Each bench station warms cassettes and moulds in two lift-out trays, and this is the heated body that a tray stands in; with two per station, 600 are needed a year. The tray is 161 x 234 mm outside and 58 high, with 6.5 mm radii along its two shorter lower edges, and weighs 2 kg when full. Separate end walls, 1.5 mm thick, close the body 165 mm apart inside. A flat rim with an opening of 165 x 239 mm is welded on top. A heater pad of 140 x 170 mm is stuck under the floor, and from the rim down there are 70 mm free for the body. It runs at 55 to 99 °C and may get wet with wax.

Heat enters only through the floor and has to reach the tray's sides, so the body is 1.5 mm 5052 aluminium, which conducts well, welds tight and can be anodised.

A box folded from one blank would have four corners to weld. This one is a trough with two folds, and the end walls need only a plain fillet. The trough is 174 mm long, so that it runs 3 mm past each end wall and gives the weld a land.

Inside it is 239 mm wide, flush with the rim's opening, and leaves the tray 2.5 mm at each side to lift out without binding. The depth of 58 mm equals the tray's height, so the tray's top is level with the trough's edge. The bends have 5 mm inside radius, tighter than the tray's 6.5 mm, so the tray sits flat on the warm floor. The total height of 59.5 mm leaves room below for heater and insulation.

CAD program (build123d, mm):

```python
"""Well."""

from build123d import *

T = 1.5
PAN_R = 5
PAN_LAP = 3
PAN_ENDS = 2 * (T + PAN_LAP)
WELL_W = 165
WELL_D = 239
WELL_H = 58


def inset(points, t):
    """The line that runs t to the left of the points."""
    p = [Vector(*q) for q in points]
    left = [Vector(a.Y - b.Y, b.X - a.X).normalized() for a, b in zip(p, p[1:])]
    mitres = [left[0], *((m + n) / (1 + m.dot(n)) for m, n in zip(left, left[1:])), left[-1]]
    return [a + t * m for a, m in zip(p, mitres)]


def folded(points, t=T, radii=None):
    """The section of a folded sheet: one face runs through the points, the metal lies to their left."""
    p, q = inset(points, 0), inset(points, t)
    with BuildSketch() as section:
        Polygon(*p, *q[::-1], align=None)
        for k, r in enumerate(radii or [t] * (len(p) - 2), 1):
            outer, inner = (p[k], q[k]) if (p[k] - p[k - 1]).cross(p[k + 1] - p[k]).Z > 0 else (q[k], p[k])
            fillet(section.vertices().sort_by_distance(inner)[0], r)
            fillet(section.vertices().sort_by_distance(outer)[0], r + t)
    return section.sketch


length = WELL_W + PAN_ENDS
span = WELL_D
depth = WELL_H
grip = 0
t = T
r = PAN_R

line = [(span / 2, 0), (span / 2, -depth), (-span / 2, -depth), (-span / 2, 0)]
with BuildPart() as part:
    with BuildSketch(Plane.YZ):
        add(folded([(span / 2 - grip, 0), *line, (grip - span / 2, 0)], t, [t, r, r, t]) if grip else folded(line, t, [r, r]))
    extrude(amount=length / 2, both=True)

result = part.part
```
